- Closes the motor end of a linear axis and carries its drive shaft.
- Datum: body's end face, middle of the underside; x outward, z up. Body outline 110 x 108, top edges R3.
- Shaft across at x 60, z 50. Near bearing 47 x 12 stands 3 proud of the side; far bearing 42 x 12 lies 35 to 47 from the middle.
- Pulley 56 diameter, 60 long. Its 50 mm belt is led round by hand from the outer end.
- Body: M6 at (±47.5, 99), (±15, 9); 6 mm dowels (±37.5, 31); M6 buffer at z 93.
- End cover: M6 at (±37, 98), (±27, 10); 5 mm pins (±41, 20).
- Near side, y -55: gear plate with the motor, centred on the near bearing; M8 at x 18 and 102, z 22 and 78; dowel x 102, z 50.
- Far side: bearing cap, three M4 on a 53 circle, one lowest; M4 earth screw x 34, z 12.
- Top: strip clamp, M4 at x 11, y ±16.5.
- Belt pulls 3,170 N toward the body; far bearing 2.1 kN.
- In an overrun the buffer takes up 30 J in 16 mm and pushes the block off the body.
- Motor begins at x 142.
- 300 yearly.

The two bearing seats must be in line, and screws enter from five faces. At 300 a year that means milling from solid 6061-T6, with both seats bored in one setting. The 42 mm bore runs right through; the 47 mm seat is 9 mm deep, so the step between them locates the near bearing and leaves it 3 mm proud.

A 62 x 62 mm opening runs the whole length. It passes the 56 mm pulley and leaves the outer end open for threading the belt. Walls 24 mm thick remain on each side. The far seat sees about 2,100 / (42 x 12) = 4 MPa.

The belt presses the block onto the body, but in an overrun the buffer pushes it off. Taking up 30 J in 16 mm means 2 x 30 / 0.016 = 3,750 N if the force rises evenly; polyurethane stiffens as it is squeezed, so allow 5,000 N. Tilting the block about its lower edge, that puts 5,000 x 93 / 99 = 4,700 N on the upper two screws, or 2,350 N each, even without the belt's help. An M6 of class 8.8 is tightened to about 9,000 N, so four M6 are enough. Their counterbores are 72 mm deep and leave 45 mm of grip, so 60 mm screws reach 15 mm into the body. One dowel sits in a hole and the other in a short slot, so the pair does not bind. The block is 117 mm long, clear of the motor with its cover on.

The model, in FreeCAD:

```python
"""Drive block."""

import math

import FreeCAD as App
import Part
from FreeCAD import Vector

PITCH = {3: 0.5, 4: 0.7, 5: 0.8, 6: 1.0, 8: 1.25}
CORE = {3: 2.5, 4: 3.3, 5: 4.2, 6: 5.0, 8: 6.8}
CLEAR = {3: 3.4, 4: 4.5, 5: 5.5, 6: 6.6, 8: 9.0}
CAP_SEAT = {5: 9.5, 6: 11.0}
LEAD_IN = 0.5
PRESS = 0.02
REAM_ROOM = 1.5  # reamed depth under a dowel
FAR_BEARING = (20, 42, 12, 27)  # 6004
NEAR_BEARING = (25, 47, 12, 32)  # 6005
UP = Vector(0, 0, 1)
FRONT, BACK = Vector(0, -1, 0), Vector(0, 1, 0)
LEFT, RIGHT = Vector(-1, 0, 0), Vector(1, 0, 0)
SIDES = (-1, 1)
WIDTH, HEIGHT, EDGE_R = 110, 108, 3
SIDE = WIDTH / 2
AXIS_Z = 50  # height of the drive shaft
TOP_PORT = (47.5, 99)
LOW_PORT = (15, 9)
PORTS = [(s * y, z) for y, z in (TOP_PORT, LOW_PORT) for s in SIDES]
END_DOWELS = [(s * 37.5, 31) for s in SIDES]
DOWEL_D, DOWEL_L, DOWEL_SLOT = 6, 16, 1
DOWEL_HOLE = DOWEL_L / 2 + REAM_ROOM
COVER_T = 3
DRIVE_L = 117
DRIVE_AT = 60
TIE_GRIP = 45
COVER_SCREWS = [(s * y, z) for y, z in ((37, 98), (27, 10)) for s in SIDES]
COVER_PINS = [(s * 41, 20) for s in SIDES]
COVER_THREAD, PIN_D, PIN_L = 11, 5, 8
CLAMP_L = 22
CLAMP_THREAD = 8.5
CLAMP_HOLES = [s * 16.5 for s in SIDES]
BUFFER_Z = 93
BUFFER_STUD = 10
PLATE_THREAD = 14
WINDOW_D = 62
ROOM_W = 62
ROOM_R = 8.5
NEAR_PILOT = 3  # the near bearing stands so far out of the block and centres the gear plate
NEAR_Z = SIDE + NEAR_PILOT - NEAR_BEARING[2]
CAP_CIRCLE = 53
CAP_HOLES = [(CAP_CIRCLE / 2 * math.sin(math.radians(a)), CAP_CIRCLE / 2 * math.cos(math.radians(a)))
             for a in (0, 120, 240)]
EARTH_AT = (34, 12)
GEAR_SCREWS = [(a * 42, b * 28) for a in SIDES for b in SIDES]
GEAR_DOWEL = (42, 0)


def drilled(at, facing, d, depth):
    return [Part.makeCylinder(d / 2, depth, at, facing * -1)]


def tapped(at, facing, size, depth):
    """A blind thread, with two pitches of its core hole under it."""
    return drilled(at, facing, size, depth) + drilled(at, facing, CORE[size], depth + 2 * PITCH[size])


def bored(at, facing, d, depth):
    """A seat with its lead-in."""
    lead_in = Part.makeCone(d / 2 + LEAD_IN, d / 2, LEAD_IN, at, facing * -1)
    return drilled(at, facing, d, depth) + [lead_in]


def counterbored(at, facing, size, seat, seat_depth, depth):
    return drilled(at, facing, CLEAR[size], depth) + drilled(at, facing, seat, seat_depth)


def dowel_pair(facing, points, along, d=DOWEL_D, depth=DOWEL_HOLE):
    """A reamed hole that locates, and a short slot in line with it that clocks."""
    half = along * (DOWEL_SLOT / 2)
    across = along.cross(facing) * (d / 2)
    tip = along * (d / 2)
    start, end = points[1] - half, points[1] + half
    outline = [
        Part.LineSegment(start + across, end + across),
        Part.Arc(end + across, end + tip, end - across),
        Part.LineSegment(end - across, start - across),
        Part.Arc(start - across, start - tip, start + across),
    ]
    slot = Part.Face(Part.Wire([e.toShape() for e in outline]))
    return bored(points[0], facing, d, depth) + [slot.extrude(facing * -depth)]


def end_section():
    """Outline that body, block and end cover share."""
    flat = SIDE - EDGE_R
    top = HEIGHT - EDGE_R
    mid = EDGE_R * math.cos(math.radians(45))
    outline = [
        Part.LineSegment(Vector(0, -SIDE, top), Vector(0, -SIDE, 0)),
        Part.LineSegment(Vector(0, -SIDE, 0), Vector(0, SIDE, 0)),
        Part.LineSegment(Vector(0, SIDE, 0), Vector(0, SIDE, top)),
        Part.Arc(Vector(0, SIDE, top), Vector(0, flat + mid, top + mid), Vector(0, flat, HEIGHT)),
        Part.LineSegment(Vector(0, flat, HEIGHT), Vector(0, -flat, HEIGHT)),
        Part.Arc(Vector(0, -flat, HEIGHT), Vector(0, -flat - mid, top + mid), Vector(0, -SIDE, top)),
    ]
    return Part.Face(Part.Wire([e.toShape() for e in outline]))


def cut_all(shape, tools):
    for tool in tools:
        shape = shape.cut(tool)
    return shape


def end_block(length):
    """The solid outline with its tie screws, dowels, and the threads for cover, strip clamp and buffer."""
    holes = []
    for y, z in PORTS:
        holes += counterbored(Vector(length, y, z), RIGHT, 6, CAP_SEAT[6], length - TIE_GRIP, length)
    for y, z in COVER_SCREWS:
        holes += tapped(Vector(length, y, z), RIGHT, 6, COVER_THREAD)
    for y, z in COVER_PINS:
        holes += bored(Vector(length, y, z), RIGHT, PIN_D - PRESS, PIN_L - COVER_T + REAM_ROOM)
    holes += dowel_pair(LEFT, [Vector(0, y, z) for y, z in END_DOWELS], Vector(0, 1, 0))
    holes += tapped(Vector(0, 0, BUFFER_Z), LEFT, 6, BUFFER_STUD + 2)
    for y in CLAMP_HOLES:
        holes += tapped(Vector(CLAMP_L / 2, y, HEIGHT), UP, 4, CLAMP_THREAD)
    return cut_all(end_section().extrude(Vector(length, 0, 0)), holes)


# room for pulley and belt
room = Part.makeBox(DRIVE_L, ROOM_W, WINDOW_D, Vector(0, -ROOM_W / 2, AXIS_Z - WINDOW_D / 2))
room = room.makeFillet(ROOM_R, [e for e in room.Edges if abs(e.CenterOfMass.x - DRIVE_L / 2) < 0.1])

# both bearing seats, H7 and in line
holes = bored(Vector(DRIVE_AT, -SIDE, AXIS_Z), FRONT, NEAR_BEARING[1], SIDE - NEAR_Z)
holes += bored(Vector(DRIVE_AT, SIDE, AXIS_Z), BACK, FAR_BEARING[1], WIDTH)
for x, z in GEAR_SCREWS:
    holes += tapped(Vector(DRIVE_AT + x, -SIDE, AXIS_Z + z), FRONT, 8, PLATE_THREAD)
holes += bored(Vector(DRIVE_AT + GEAR_DOWEL[0], -SIDE, AXIS_Z + GEAR_DOWEL[1]), FRONT, DOWEL_D - PRESS, DOWEL_HOLE)
for x, z in [(DRIVE_AT + x, AXIS_Z - z) for x, z in CAP_HOLES] + [EARTH_AT]:
    holes += tapped(Vector(x, SIDE, z), BACK, 4, CLAMP_THREAD)

block = cut_all(end_block(DRIVE_L), [room] + holes)

result = block.removeSplitter()
Part.show(result)
```
